Inside the elbow of a robot's hollow link, a cable conduit slides over a machined floor full of holes, and this cover closes them. The floor is a recess 248 mm across. It has a 110 mm opening in its middle and twelve 26 mm counterbores on a 205 mm circle, the first at 15°, whose screw heads lie 2 mm deep. A guide for the conduit will stand on the cover, screwed through it into the floor by two M8 screws, 95 mm from the centre toward the shoulder and 48 mm to each side. Elsewhere the floor may be tapped. Nothing but the guide loads the cover. Quantity: 4,000 a year.

Since the screw heads lie below the floor, a flat sheet will do. I laser-cut a 244 mm disc from 3 mm mild steel, which leaves 2 mm of play all round in the recess. It is tumbled before powder coating, so that no sharp edge meets the conduit.

Two 9 mm holes pass the guide's screws, which clamp that side of the cover as well. The cover still needs screws of its own, or it would come loose whenever the guide is taken off. Four more holes sit at 58 mm along the link and 48 mm across. There an M8 thread keeps 16 mm of metal to the middle opening and 11 mm to the nearest counterbore. All six holes take the same screw size, and the guide's pair lines up with the others at 48 mm.

The part in CadQuery (millimetres):

```python
"""Elbow cover."""

import cadquery as cq

HEAD_OPENING = 250
GUIDE_X = -95  # from the elbow: a smooth ring keeps the conduit off the cast edges where it leaves the hollow, and lets it slide and twist
CLEAR = {3: 3.4, 4: 4.5, 5: 5.5, 6: 6.6, 8: 9, 10: 11, 12: 13.5, 16: 17.5}
SHEET_T = 3
HOLDER_SCREWS = [(-48, 0), (48, 0)]


def corners(x, y, at=(0, 0)):
    return [(at[0] + i * x, at[1] + j * y) for i, j in ((1, 1), (-1, 1), (-1, -1), (1, -1))]


ELBOW_COVER_SCREWS = corners(58, HOLDER_SCREWS[1][0])
ELBOW_COVER_HOLES = [*ELBOW_COVER_SCREWS, *[(GUIDE_X, y) for y, _ in HOLDER_SCREWS]]

result = (
    cq.Workplane("XY")
    .circle(HEAD_OPENING / 2 - 3)
    .pushPoints(ELBOW_COVER_HOLES)
    .circle(CLEAR[8] / 2)
    .extrude(SHEET_T)
)
```
